The tachometer's armature is built on the bench and then slid onto the motor's rear shaft. This piece carries it, and must come off again for service.

Datum: the shaft's step, z = 0, positive toward the free end.
- Shaft stub: 7.98 mm diameter, 44.5 long, with a flat 5 wide and 0.5 deep centred on z = 2.75.
- Armature core and its insulators: 10 mm bore, from z = 5.5 to 30.5.
- Commutator: 10 mm bore, from z = 30.5 to 43.5.

Up to z = 5.5 there is free room to 30 mm diameter, reachable from the side before the housing goes on. The armature runs at 5,000 rpm and needs about 0.1 N m at full acceleration. It must run true, or the speed signal ripples. 500 a year.

Running true matters most, so the barrel and bore are turned in one chucking and the bore is reamed last. Brass C360 cuts cleanly and reams well.

The bore is 8 mm, which leaves 0.02 mm of play on the stub. The barrel is 9.9 mm outside, so core and commutator go on with a thin glue line. Pressing them onto a wall of only 0.95 mm would squeeze the bore. The sleeve is 44.5 mm long and supports everything to the end of the stub.

A collar of 18 mm fills the first 5.5 mm and gives the core a shoulder. Its 5 mm wall holds two M3 set screws, 5 mm long, that don't stand out. They sit at z = 2.75, 90 degrees apart: one bears on the shaft's flat and carries the torque, and together they push the sleeve firmly to one side of its play. On the round stub, the other's point would raise a burr. With only 0.02 mm of play, that can jam the sleeve or score its bore when it is drawn off for service. The shaft's designer is therefore asked for a second flat under that screw, 90 degrees from the first, also 5 wide and 0.5 deep and centred on z = 2.75. There a burr stays below the round and clear of the bore.

The part in build123d (millimetres):

```python
"""Tach sleeve."""

import math
from types import SimpleNamespace
from build123d import *

EDGE = 0.3  # broken edge
BOND = 0.1  # glue line
SHEET = 0.5
CUFF_OVER = 0.5
MOTOR = SimpleNamespace(
    d=54.8, bore=16, sheets=104, z=32.5, tooth=3.6, root=15.5, top=25.7, mouth=2.2, corner=0.8, liner=0.35, fill=24.9, wedge=0.6,
    star=1.5, collar=14.5, collar_bore=19.2, wall=1.3, head=12.5, spare=1.5,
    hub_bore=14, bush=1.5, foot=10.2, neck=12, face=14, foot_w=2.6, neck_w=1.6, flare=0.5, gap=0.7, bar=19, rim=0.5, notch=(2, 1, 3))
TACH = SimpleNamespace(
    d=30, bore=10, sheets=28, z=146.5, tooth=1.5, root=7.6, top=13.7, mouth=1.2, corner=0.6, liner=0.3, fill=13.1, wedge=0.4,
    star=1, collar=5.5, collar_bore=10, wall=1, head=3.5, spare=0,
    hub_bore=10, bush=0, foot=6.8, neck=8.3, face=9.5, foot_w=1.5, neck_w=1, flare=0.3, gap=0.5, bar=12, rim=0.5, notch=(1.5, 0.5, 2.5))
for a in (MOTOR, TACH):
    a.stack = a.sheets * SHEET
    a.middle = a.z + a.stack / 2
    a.cuff = a.star + CUFF_OVER
    a.inner_r = a.wall / 2  # corner radius of the armature's end insulators, not of this sleeve
    a.outer_r = a.inner_r + a.wall
    a.hub_z = a.z + a.stack + a.collar + a.spare  # the spare room takes up the scatter of the stack's height
    a.hub = a.bar + 2 * a.rim
STUB_D = 8
STUB_Z = 135.5
SHAFT_END = 180
BARREL_D = TACH.bore - BOND
SLEEVE_D, SLEEVE_COLLAR, SLEEVE_L = 18, TACH.z - TACH.collar - STUB_Z, SHAFT_END - STUB_Z
LOCK_M = 3
LOCK_Z = SLEEVE_COLLAR / 2
LOCK_ANGLES = (180, 270)
SLEEVE_OUTLINE = [
    (STUB_D, 0, EDGE), (SLEEVE_D, 0, EDGE), (SLEEVE_D, SLEEVE_COLLAR, EDGE), (BARREL_D, SLEEVE_COLLAR),
    (BARREL_D, SLEEVE_L, EDGE), (STUB_D, SLEEVE_L)]
UP = (Align.CENTER, Align.CENTER, Align.MIN)


def polar(radius, angle):
    return radius * math.cos(math.radians(angle)), radius * math.sin(math.radians(angle))


def radial(angle, radius, z):
    """A plane that faces outward at that angle; its y lies along the motor."""
    return Plane((*polar(radius, angle), z), x_dir=(*polar(1, angle + 90), 0), z_dir=(*polar(1, angle), 0))


def chamfered(corners):
    """The (diameter, z) points of a closed outline, with its chamfers cut."""
    points = []
    for k, (d, z, *size) in enumerate(corners):
        if not size:
            points.append((d, z))
            continue
        for other in (corners[k - 1], corners[(k + 1) % len(corners)]):
            share = size[0] / math.hypot((other[0] - d) / 2, other[1] - z)
            points.append((d + (other[0] - d) * share, z + (other[1] - z) * share))
    return points


def half_section(corners):
    with BuildSketch(Plane.XZ, mode=Mode.PRIVATE) as section:
        with BuildLine():
            Polyline([(d / 2, z) for d, z in chamfered(corners)], close=True)
        make_face()
    return section.sketch


with BuildPart() as sleeve:
    revolve(half_section(SLEEVE_OUTLINE), Axis.Z)
    with Locations(*[radial(angle, 0, LOCK_Z) for angle in LOCK_ANGLES]):
        Cylinder(LOCK_M / 2, SLEEVE_D, align=UP, mode=Mode.SUBTRACT)

result = sleeve.part
```
